Front shell of a toy robot's left arm. Origin on the shoulder's axis in the robot's middle; x outward, y back, z up, in mm.
- Shoulder hub: 14 across, x 30.3 to 38.3; lugs 12 wide, 16.6 across, on its last 2. It drives the arm all round.
- Trunk: its side reaches x 34.
- Rear shell: meets at y 0 down to an elbow at z −21.5, then along a line 35° forward. 2 mm screws from behind at (42.6, 3.8, 0) and (47.75, −2.6, −30.6).
- Hand: hangs at the end of the forearm, 28.6 beyond the elbow at x 47.75. A plug 13.3 x 14.7 fills the opening. Its tongue, 7 wide and 2 thick, reaches 12.7 up inside, with an eye 1.8 wide whose top is at 10.55.
- Loads: 50 N pull along the forearm; 30 N outward at the hand.
- 100,000 a year.

The hand has to stand 50 N without a screw of its own, so it hangs by its eye on a hook inside the wrist. The hook is 1.55 mm wide and at least 2.8 mm high, which gives a mean shear of at most 50 / 4.3 = 12 MPa. A web joins it to the nearby screw boss, so the pull doesn't rest on the thin wall alone.

At the shoulder a thick collar holds half of the hub's bore and half of the slot for its lugs. When the rear shell closes, the hub is gripped all round. The inner side is flat at x 34.7, which clears the trunk by at least 0.7 mm.

The shell is ABS with a 1.3 mm wall. Its edge follows the bent line of the elbow, so the mould's parting face bends with it and the shell still draws straight forward. For that the cuff is plain: a raised band's upper edge, square to the leaning forearm, would face partly backward, and a band only 0.25 mm proud would catch in the mould's front half by up to 0.25 mm. The rear shell's designer is asked to leave out its 0.25 mm band too, so that the two cuffs match. Both screw bosses open to the rear, and no screw shows from the front.

CAD program (CadQuery, mm):

```python
"""Left arm front."""

import math
import cadquery as cq

DRAFT, RIB, PLAY = 0.6, 1.2, 0.1
PILOT_D = 1.6
BOSS_D = 4.2
LEAD_IN = 0.3
HUB_D = 14
HUB_L = 8
SHOULDER_HUB_X = 30.3
LUG_T = 2
LUG_R = 8.3
ARM_LUG_W = 12
ARM_WALL, ARM_FLAT_X, ARM_FULL = 1.3, 34.7, 3
ARM_ROWS = [  # z, inner x, outer x, half depth
    (-58, 39.7, 55.8, 10.7), (-40, 39.7, 55.8, 10.7), (-28, 39.7, 55.8, 10.6), (-21, 39.5, 55.3, 9.5),
    (-15, 38.1, 53.9, 9.25), (-9.5, 35.8, 51.8, 9.25), (-2, 32, 48.4, 9.25), (3, 30, 45.9, 9.1),
    (7, 29.5, 43.6, 8.3), (9.8, 30, 41.2, 6.6), (11.2, 31, 38.6, 4.6), (11.7, 32.5, 36.2, 2.4),
]
ELBOW_Z, ELBOW_ANGLE, ELBOW_R, FOREARM_L, WRIST_X = -21.5, 35, 12, 28.6, 47.75
CREASE_AT, CREASE_TILT, CREASE_W, CREASE_DEPTH = (40, 0, 5), 12, 0.6, 0.25  # the line round the shoulder's cap
SEAT_RISE, SEAT_HALF = 9.7, 8.5  # the collar that grips the shoulder's hub
BADGE_AT, BADGE_TILT, BADGE_HALVES = (39.3, 0, 6.4), 38, (4.2, 3)  # the raised oval on the shoulder
SHOULDER_SCREW_X, WRIST_SCREW_UP, ARM_JOINT_Y = 42.6, 17.5, 3.8
TONGUE_T = 2
HOOK_UP = 10.5
HOOK_W = 1.6
HOOK_H = 2.8
HOOK_WEB_UP, TONGUE_PLAY = 14.8, 0.2  # a web before the hand's tongue ties the hook to the screw's boss
X, Y, Z = cq.Vector(1, 0, 0), cq.Vector(0, 1, 0), cq.Vector(0, 0, 1)


def sin(degrees):
    return math.sin(math.radians(degrees))


def cos(degrees):
    return math.cos(math.radians(degrees))


def tan(degrees):
    return math.tan(math.radians(degrees))


def beyond(point, way, size=300):
    """All that lies past a plane."""
    return cq.Workplane(cq.Plane(point, normal=way)).rect(size, size).extrude(size)


def rod(d, start, way, length, draft=0):
    """A cylinder, or a cone that narrows from its start by the draft."""
    if draft:
        return cq.Solid.makeCone(d / 2, d / 2 - length * tan(draft), length, start, way)
    return cq.Solid.makeCylinder(d / 2, length, start, way)


def oval(degrees, full):
    """The point of a unit superellipse in that direction."""
    c, s = cos(degrees), sin(degrees)
    r = (abs(c) ** full + abs(s) ** full) ** (-1 / full)
    return r * c, r * s


def arch(points):
    """A smooth outline that a straight line closes."""
    curve = cq.Edge.makeSpline(points, parameters=list(range(len(points))))
    return cq.Wire.assembleEdges([curve, cq.Edge.makeLine(points[-1], points[0])])


def smooth(rows, count):
    """Rows at even steps, on curves that pass through the given ones without overshooting."""
    steps = [math.hypot(b[0] - a[0], max(abs(v - u) for u, v in zip(a[1:], b[1:]))) for a, b in zip(rows, rows[1:])]
    rates = [[(v - u) / h for u, v in zip(a, b)] for a, b, h in zip(rows, rows[1:], steps)]
    slopes = [rates[0], *([2 * p * q / (p + q) if p * q > 0 else 0 for p, q in zip(a, b)] for a, b in zip(rates, rates[1:])), rates[-1]]
    out = []
    for i in range(count):
        s, k = i * sum(steps) / (count - 1), 0
        while k < len(steps) - 1 and s > steps[k]:
            s, k = s - steps[k], k + 1
        t, h = s / steps[k], steps[k]
        out.append([(1 + 2 * t) * (1 - t) ** 2 * a + t * (1 - t) ** 2 * h * p + t * t * (3 - 2 * t) * b + t * t * (t - 1) * h * q
                    for a, b, p, q in zip(rows[k], rows[k + 1], slopes[k], slopes[k + 1])])
    return out


def inside(rows, wall, lean):
    """Rows (z, x0, x1, half depth) moved inward by a wall, measured square to the skin."""
    out = []
    for k, (z, x0, x1, half) in enumerate(rows):
        a, b = rows[max(k - 1, 0)], rows[min(k + 1, len(rows) - 1)]
        slope = [(v - u) / (b[0] - a[0]) for u, v in zip(a, b)]
        out.append((z, x0 + wall * math.hypot(1, slope[1]), x1 - wall * math.hypot(1, slope[2]), half - wall * math.hypot(1, slope[3], lean(z))))
    return out


def arm_mid(z):
    """The y of the arm's seam: straight down, round the elbow, then forward."""
    top = ELBOW_Z + ELBOW_R * tan(ELBOW_ANGLE / 2)
    if z > top - ELBOW_R * sin(ELBOW_ANGLE):
        return math.sqrt(ELBOW_R**2 - max(top - z, 0) ** 2) - ELBOW_R
    return (z - ELBOW_Z) * tan(ELBOW_ANGLE)


def arm_body(inset=0):
    """The front of the left arm, a little more than half of it."""
    rows = smooth(ARM_ROWS, 36)
    if inset:
        rows = [r for r in inside(rows, inset, lambda z: arm_mid(z + 0.5) - arm_mid(z - 0.5)) if r[0] < 10.5]
    points = [oval(t, ARM_FULL) for t in range(-40, 221, 13)]
    outlines = [
        arch([cq.Vector((x0 + x1 + (x1 - x0) * u) / 2, arm_mid(z) - half * v, z) for u, v in points])
        for z, x0, x1, half in rows
    ]
    body = cq.Workplane(obj=cq.Solid.makeLoft(outlines))
    return body.cut(beyond((0, 0, 8.3 - inset), (0, -tan(1), 1))) if inset else body


def behind_seam():
    """All that lies behind the arm's seam."""
    top = ELBOW_Z + ELBOW_R * tan(ELBOW_ANGLE / 2)
    elbow = [(arm_mid(z), z) for z in (top - ELBOW_R * sin(ELBOW_ANGLE * k / 2) for k in range(3))]
    return (
        cq.Workplane("YZ")
        .moveTo(*elbow[0])
        .threePointArc(elbow[1], elbow[2])
        .lineTo(arm_mid(-80), -80)
        .lineTo(80, -80)
        .lineTo(80, 40)
        .lineTo(0, 40)
        .close()
        .extrude(90)
    )


def wrist(up=0):
    """The plane across the forearm, so far above the end of the cuff; its normal points to the elbow."""
    way = cq.Vector(0, sin(ELBOW_ANGLE), cos(ELBOW_ANGLE))
    return cq.Plane(cq.Vector(WRIST_X, 0, ELBOW_Z) - way * (FOREARM_L - up), X, way)


ARM_JOINTS = [cq.Vector(SHOULDER_SCREW_X, ARM_JOINT_Y, 0), wrist(WRIST_SCREW_UP).origin + Y * ARM_JOINT_Y]


def hub_slab(width, depth, d):
    """Half of a round seat on the shoulder's axis, which narrows with its depth by the draft."""
    end = SHOULDER_HUB_X + HUB_L + PLAY
    return (
        cq.Workplane("XZ")
        .center(end - width / 2, 0)
        .rect(width, 2 * HUB_D)
        .extrude(depth, taper=DRAFT)
        .intersect(cq.Workplane(obj=rod(d, cq.Vector(0, 0, 0), X, 2 * end)))
    )


def in_wrist(back, up):
    return wrist(up).toWorldCoords((0, back, 0))


def wrist_hook():
    """It passes through the eye of the hand's tongue, and its web runs up into the screw's boss."""
    tip, web = TONGUE_T / 2, -TONGUE_T / 2 - TONGUE_PLAY
    width = HOOK_W - PLAY / 2
    edge = [in_wrist(tip, HOOK_UP - HOOK_H), in_wrist(tip, HOOK_UP), in_wrist(web, HOOK_UP), in_wrist(web, HOOK_WEB_UP)]
    corners = [*edge, edge[-1] - Y * 14, edge[0] - Y * 14 - Z * 0.3]
    rib = (
        cq.Workplane("YZ", origin=(WRIST_X - width, 0, 0))
        .polyline([(p.y, p.z) for p in corners])
        .close()
        .extrude(2 * width)
    )
    # it thickens from its tip toward the wall by the draft
    end = max(corners, key=lambda p: p.y)
    drafted = cq.Workplane("XZ", origin=(WRIST_X, end.y + PLAY, end.z)).rect(width, 30).extrude(20, taper=-DRAFT)
    return rib.intersect(drafted)


# The origin is on the shoulder's axis, in the robot's middle.
skin, within = arm_body(), arm_body(ARM_WALL / 2)
seat_l = SHOULDER_HUB_X + HUB_L + RIB - ARM_FLAT_X

badge = (
    cq.Workplane(cq.Plane(BADGE_AT, Y, (sin(BADGE_TILT), 0, cos(BADGE_TILT))))
    .ellipse(*BADGE_HALVES)
    .extrude(8)
)
crease = (
    cq.Workplane(cq.Plane(CREASE_AT, Y, (sin(CREASE_TILT), 0, cos(CREASE_TILT))))
    .rect(40, 40)
    .extrude(CREASE_W)
    .cut(arm_body(CREASE_DEPTH))
)
seat = cq.Workplane("YZ", origin=(ARM_FLAT_X - 1, 0, 0)).ellipse(SEAT_HALF, SEAT_RISE - PLAY).extrude(seat_l)
collar = (
    cq.Workplane("XZ")
    .center(ARM_FLAT_X, 0)
    .rect(2 * seat_l, 2 * SEAT_RISE)
    .extrude(10, taper=-DRAFT)
    .intersect(within)
)

half = (
    skin.union(skin.translate((0.2, 0, 0.25)).intersect(badge))
    .cut(crease)
    .cut(arm_body(ARM_WALL))
    .union(seat)
    .union(collar)
    .cut(beyond((ARM_FLAT_X, 0, 0), (-1, -tan(DRAFT), 0)))
    .cut(beyond(wrist().origin, wrist().zDir * -1))
    .cut(behind_seam())
)

# Screw bosses that run from their mouths to the wall, each with a pilot hole and its lead-in
for joint in ARM_JOINTS:
    half = (
        half.union(within.intersect(cq.Workplane(obj=rod(BOSS_D, joint, Y * -1, 18, -DRAFT))))
        .cut(cq.Workplane(obj=rod(PILOT_D + PLAY / 2, joint, Y * -1, 10, DRAFT)))
        .cut(cq.Workplane(obj=rod(PILOT_D + 2 * LEAD_IN, joint, Y * -1, LEAD_IN * 1.5, 45)))
    )

half = half.union(wrist_hook().intersect(within))

# Half of the bore for the shoulder's hub, and of the slot for its lugs
half = half.cut(hub_slab(2 * HUB_L, HUB_D, HUB_D + PLAY)).cut(
    hub_slab(LUG_T + 2 * PLAY, (ARM_LUG_W + PLAY) / 2, 2 * (LUG_R + PLAY))
)

result = half
```
